Seven reagent bottles of 4.3 kg, 69 mm wide at 73 mm pitch, stand in the bottom row of a tissue processor and are pulled out forward with up to 50 N each; their shelf must hold them at z 106, level with the sockets behind, and survive spilt formalin, ethanol and xylene. From the floor under the middle of the front (x right, y back), it fits between walls at x ±257 and ahead of a bulkhead at y 445, on a base whose top is at z 73 and whose front face, y 50, has M4 nuts at x ±145 and ±245, z 82. Six upright dividers stand on it between the bottles, spills must reach a 200 × 60 mm opening in the base centred at (0, 250), and a drip tray with its rim at z 62 slides out below the front; 400 a year.

Spilt reagents rule out a painted shelf, because sliding bottles would wear the coating through. I use 1.52 mm stainless 316, laser-cut and bent, with the dividers welded on.

The sides turn down 33 mm and stand on the base, so the weight goes straight into it and the top lies at z 106. The shelf is 513 mm wide, which leaves 0.5 mm at each wall to slide it in.

The front turns down 43 mm over the base's front face. Four screws there hold it against the pull of the bottles, and it ends 1 mm above the drip tray's rim.

The rear edge hangs free between the sides and turns down 20 mm. If it carries half of 7 × 4.3 × 9.81 = 295 N by itself, it sees 148 × 513 / 8 / 101 = 94 MPa, which 316 bears easily.

Six 20 mm drain holes lie in the gaps between the bottles, at x ±36.5, ±109.5 and ±182.5, where the bottles' rounded lower edges leave them open. Three holes right above the opening in the base, 73 mm apart, would each sit under the middle of a bottle, whose flat bottom covers it, and the outer four bottles would have none, so a spill could run over the front edge instead. At y 70 the holes are ahead of the dividers, which begin at y 138, and the outer two also clear the castor pads on the base, which begin at y 85, so they don't drip on the castors' nuts. What falls through runs along the base to its opening.

The part in CadQuery (millimetres):

```python
"""Lower shelf."""

import math

import cadquery as cq

SHELF_T = 1.52
HEAVY_T = 3.04
INNER = 257
SLIDE_IN = INNER - 0.5
FRONT = 50
BASE_Z = 70
BASE_TOP = BASE_Z + HEAVY_T
SHELVES, PITCH = (366, 106), 73
RAIL_SCREWS = [(x, 82) for x in (-245, -145, 145, 245)]
BOTTLE_Y = 42
BOTTLE_L = 400
BULK_Y = BOTTLE_Y + BOTTLE_L + 3
X, Y, Z = cq.Vector(1, 0, 0), cq.Vector(0, 1, 0), cq.Vector(0, 0, 1)


def block(xs, ys, zs):
    size = [abs(b - a) for a, b in (xs, ys, zs)]
    return cq.Workplane("XY").box(*size).translate((sum(xs) / 2, sum(ys) / 2, sum(zs) / 2))


def flange(start, end, inward, up, height, t):
    """A square bend of inside radius t on the outer corner line start-end, and its leg. The sheet ends 2 t inward of that line."""
    plane = cq.Plane(origin=start, xDir=inward, normal=inward.cross(up))
    run = cq.Vector(end) - cq.Vector(start)
    outer = 2 * t - 2 * t * math.sqrt(0.5)
    inner = 2 * t - t * math.sqrt(0.5)
    return (
        cq.Workplane(plane)
        .moveTo(2 * t, 0)
        .threePointArc((outer, outer), (0, 2 * t))
        .lineTo(0, height)
        .lineTo(t, height)
        .lineTo(t, 2 * t)
        .threePointArc((inner, inner), (2 * t, t))
        .close()
        .extrude(run.dot(plane.zDir))
    )


def pan(xs, ys, z, up, t, sides, front, back):
    """A level sheet with its outer face at z, and flanges of the given heights toward up. Corners are closed, with a relief at the root."""
    x0, x1 = xs[0] + 2 * t, xs[1] - 2 * t
    y0, y1 = ys[0] + 2 * t, ys[1] - 2 * t
    relief, leg = max(t / 2, 0.6), z + up.z * 2.5 * t
    body = block((x0, x1), (y0, y1), (z, z + up.z * t))
    for x, inward in zip(xs, (X, -X)):
        body = body.union(flange((x, y0 + relief, z), (x, y1 - relief, z), inward, up, sides, t))
        body = body.union(
            block((x, x + inward.x * t), (ys[0] + t + 0.5, ys[1] - t - 0.5), (leg, z + up.z * sides))
        )
    for y, inward, height in zip(ys, (Y, -Y), (front, back)):
        body = body.union(flange((x0 + relief, y, z), (x1 - relief, y, z), inward, up, height, t))
        body = body.union(block(xs, (y, y + inward.y * t), (leg, z + up.z * height)))
    return body


def shelf(z, rail, sides):
    body = pan(
        (-SLIDE_IN, SLIDE_IN), (FRONT - SHELF_T, BULK_Y - 0.5), z, -Z, SHELF_T, sides=sides, front=rail, back=20
    )
    # Drains in the gaps between the bottles, ahead of the dividers and the castor pads
    drains = (
        cq.Workplane("XY", origin=(0, 70, z))
        .pushPoints([(PITCH * (k + 0.5), 0) for k in range(-3, 3)])
        .circle(20 / 2)
        .extrude(-SHELF_T)
    )
    return body.cut(drains)


lower = shelf(SHELVES[1], 43, SHELVES[1] - BASE_TOP)
screws = (
    cq.Workplane("XZ", origin=(0, FRONT, 0))
    .pushPoints(RAIL_SCREWS)
    .circle(4.5 / 2)
    .extrude(SHELF_T)
)

result = lower.cut(screws)
```
